On a patrol robot's front wheels the belt's pulley sits 20 mm inboard of the wheel's rim. This part bridges that gap and drives the wheel.

Requirements:
- Rim side: a flat boss 58 mm across with a centring nose 33.95 mm across and 5 mm long, and four M5 threads on a 45 mm circle.
- Pulley side: a flat face with a 34 mm bore and four holes for M5 on the same circle. The pulley has no centring of its own.
- The two flat faces lie exactly 20 mm apart.
- A fixed axle, 25 mm across, stands in the middle and must not be touched.
- Peak torque 34 N m, in both directions, when the other wheel on that side has no grip.
- Wet and gritty surroundings; 200 a year.

The part repeats the rim's interface 20 mm further in. One end has a 34 mm recess, 6 mm deep, for the rim's 5 mm nose. The other end carries a nose of its own, 33.95 mm across and 4 mm long, which centres the pulley. The faces therefore meet before either nose bottoms.

Four long M5 screws run from the pulley through 5.5 mm holes into the rim. At peak torque they must hold 34 / 0.0225 = 1,511 N at their circle, which friction between the clamped faces carries. The outside is 56 mm, which leaves 2.75 mm of wall outside each hole and as much between the hole and the recess. The 28 mm bore clears the axle by 1.5 mm all round.

It is turned from both ends in 6061, then drilled. Aluminium is ample for this load and keeps the wheel light; anodising protects it.

CAD program (CadQuery, mm):

```python
"""Pulley spacer."""

import cadquery as cq

CLEAR = {3: 3.4, 4: 4.5, 5: 5.5, 6: 6.6, 8: 9}
PULLEY_W = 20
HUB_NOSE_D = 34
HUB_BOLTS = 45

PULLEY_SPACER = (
    [(HUB_NOSE_D - 1, -4), (HUB_NOSE_D - 0.05, -3.5), (HUB_NOSE_D - 0.05, 0), (56, 0), (56, PULLEY_W)],
    [(28, -4), (28, PULLEY_W - 6), (HUB_NOSE_D, PULLEY_W - 6), (HUB_NOSE_D, PULLEY_W - 0.5), (HUB_NOSE_D + 1, PULLEY_W)],
)


def lathed(shape):
    """A body of revolution about z from outer and inner lists of (diameter, z)."""
    outer, inner = shape
    profile = [(d / 2, z) for d, z in [*outer, *inner[::-1]]]
    return cq.Workplane("XZ").polyline(profile).close().revolve(360, (0, 0, 0), (0, 1, 0))


bolts = (
    cq.Workplane("XY")
    .polarArray(HUB_BOLTS / 2, 0, 360, 4)
    .circle(CLEAR[5] / 2)
    .extrude(PULLEY_W)
)

spacer = lathed(PULLEY_SPACER).cut(bolts)

result = spacer
```
